A torch lift has a ball screw and a rail that must be kept free of sparks and grit. Its cover's front and right walls are a single folded aluminium sheet, 1.5 thick. You supply the left wall, which becomes one piece with it. Datum is the lower rear corner of the lift's base plate; sizes run forward and up.

The base is 12 thick and 470 high, with M4 threads in its left edge, 6 forward, at heights of 45, 235 and 425. Below it lies an end plate 12 thick and 104 deep, which the wall should cover too. Another plate starts at 470 and overhangs the cover. The front wall's inner face is at 104.5. The cover comes off forwards for greasing. It carries no load. 60 a year.

A channel only 93 wide with legs of 106 is awkward to fold, because the first leg gets in the way of the press tool when the second is bent. A flat left wall, TIG-welded along the front corner, avoids that bend.

It is 1.5 mm 5052, which welds to the folded sheet at equal thickness and is painted with it. The laser cuts it 104.5 deep, so that it butts against the front wall's inner face. It runs from 12 below the base, over the end plate, up to 469. That leaves 1 mm under the overhanging plate, so the cover slides off forwards without rubbing.

Three 4.5 holes match the M4 threads in the base's edge.

CAD program (CadQuery, mm):

```python
"""Lifter cover side."""

import cadquery as cq

CLEAR = {3: 3.4, 4: 4.5, 5: 5.5, 6: 6.6, 8: 9, 10: 11, 12: 13.5, 16: 18}
LIFTER_D = 104
LIFTER_Z = (1330, 1800)
BASE_T = 12
END_T = 12
COVER_T, COVER_D, COVER_H, COVER_SCREW_Z = 1.5, LIFTER_D + 0.5, LIFTER_Z[1] - LIFTER_Z[0] + END_T - 1, (1375, 1565, 1755)

result = (
    cq.Workplane("XY", origin=(0, -END_T, 0))
    .rect(COVER_D, COVER_H, centered=False)
    .extrude(COVER_T)
    .cut(
        cq.Workplane("XY")
        .pushPoints([(BASE_T / 2, z - LIFTER_Z[0]) for z in COVER_SCREW_Z])
        .circle(CLEAR[4] / 2)
        .extrude(COVER_T)
    )
)
```
